In a telescopic robot arm a pinion rolls between two racks that face each other, one on the fixed beam and one on the sliding stage. The stage so moves twice as far as the pinion. One rack design must serve both places.

- Pinion: module 0.8, 32 teeth, 20°, 4 mm wide. Its axis runs 16.5 mm from each rack's seat and travels 137.3 mm to each side of the rack's middle.
- A shim, 0.2 mm nominal, lies under each rack to set the mesh.
- M2 screws come through the seat from behind, 149.5 mm to each side of the middle.
- Room on the stage: 4 mm to one side of the screws' line, 2.5 mm to the other.
- Tooth load: 50 N, when a hand pushes the gripper with 25 N against the end stop.
- Vapour of 70% alcohol gets in.
- 400 a year.

Two identical racks, 4 mm wide and 306 mm long, save a second part number.

The height follows from the mesh: 16.5 mm to the axis, less 12.8 mm pitch radius and 0.2 mm shim, plus 0.8 mm of tooth above the pitch line, makes 4.3 mm. Under the teeth 2.5 mm of solid bar remains.

The teeth must run on past the stroke. The pinion's tips reach √(13.6² − 12²) = 6.4 mm ahead of its axis, so to 143.7 mm. The last gap ends at 144.2 mm, and beyond it the bar is left whole for the screws.

The M2 threads are in the rack itself, so no screw head stands on the toothed side. Two screws suffice, since the mesh presses the rack onto its seat.

The material is 303 stainless, which withstands the alcohol and cuts cleanly. It is sawn from flat bar and toothed with a gear cutter. At 50 N a tooth sees about 50 / (4 × 0.8 × 0.48) = 33 MPa.

The model, in build123d:

```python
"""Reach rack."""

import math
from build123d import *

GEAR_M = 1.5
RACK_M = 0.8
RACK_X = 14
RACK = (4, 306, 4.3)
RACK_GAPS = range(-57, 58)
RACK_SCREW_Y = 149.5
JAW_M = 0.5
THINNED = {GEAR_M: 0.02, RACK_M: 0.01, JAW_M: 0.04}  # of each module's teeth, for backlash
CUT = Mode.SUBTRACT
DOWN = (Align.CENTER, Align.CENTER, Align.MAX)
WAYS = {"+X": (0, 90, 0), "-X": (0, -90, 0), "+Y": (-90, 0, 0), "-Y": (90, 0, 0), "+Z": (0, 0, 0), "-Z": (180, 0, 0)}


def facing(way, level, points):
    """Places on a face that looks that way; points give the other two coordinates."""
    k = "XYZ".index(way[1])
    return [Location((*p[:k], level, *p[k:]), WAYS[way]) for p in points]


def about(middle, size):
    return middle - size / 2, middle + size / 2


def span(xs, ys, r=0, mode=Mode.ADD):
    """A rectangle between limits, in the open sketch."""
    with Locations((sum(xs) / 2, sum(ys) / 2)):
        size = abs(xs[1] - xs[0]), abs(ys[1] - ys[0])
        RectangleRounded(*size, r, mode=mode) if r else Rectangle(*size, mode=mode)


def pad(xs, ys, zs, r=0, mode=Mode.ADD):
    """A rectangular boss or pocket between limits, in the open part."""
    with BuildSketch(Plane.XY.offset(zs[0])) as sketch:
        span(xs, ys, r)
    extrude(sketch.sketch, zs[1] - zs[0], mode=mode)


def holes(places, d, depth, bore=None, sink=0):
    """Holes into the face at places; bore: a counterbore's diameter and depth; sink: a countersink's diameter."""
    with Locations(*places):
        Cylinder(d / 2, depth, align=DOWN, mode=CUT)
        if bore:
            Cylinder(bore[0] / 2, bore[1], align=DOWN, mode=CUT)
        if sink:
            Cone(0, sink / 2, sink / 2, align=DOWN, mode=CUT)


def rack_gaps(module, numbers):
    """The gaps of a rack whose pitch line is the x axis and whose teeth point to +y."""
    half = lambda y: module * (math.pi / 4 + y * math.tan(math.radians(20))) + THINNED[module] / 2
    with BuildSketch() as gaps:
        with Locations(*[(k * math.pi * module, 0) for k in numbers]):
            Polygon((-half(-1.25), -1.25 * module), (half(-1.25), -1.25 * module), (half(1.1), 1.1 * module), (-half(1.1), 1.1 * module), align=None)
    return gaps.sketch


RACK_HOLES = [(RACK_X, y) for y in (-RACK_SCREW_Y, RACK_SCREW_Y)]

with BuildPart() as rack:
    pad(about(0, RACK[0]), about(0, RACK[1]), (0, RACK[2]))
    gaps = rack_gaps(RACK_M, RACK_GAPS)
    extrude(Plane.YZ * Pos(0, RACK[2] - RACK_M) * gaps, RACK[0], both=True, mode=CUT)
    holes(facing("+Z", RACK[2], [(0, y) for _, y in RACK_HOLES]), 2, RACK[2])

result = rack.part
```
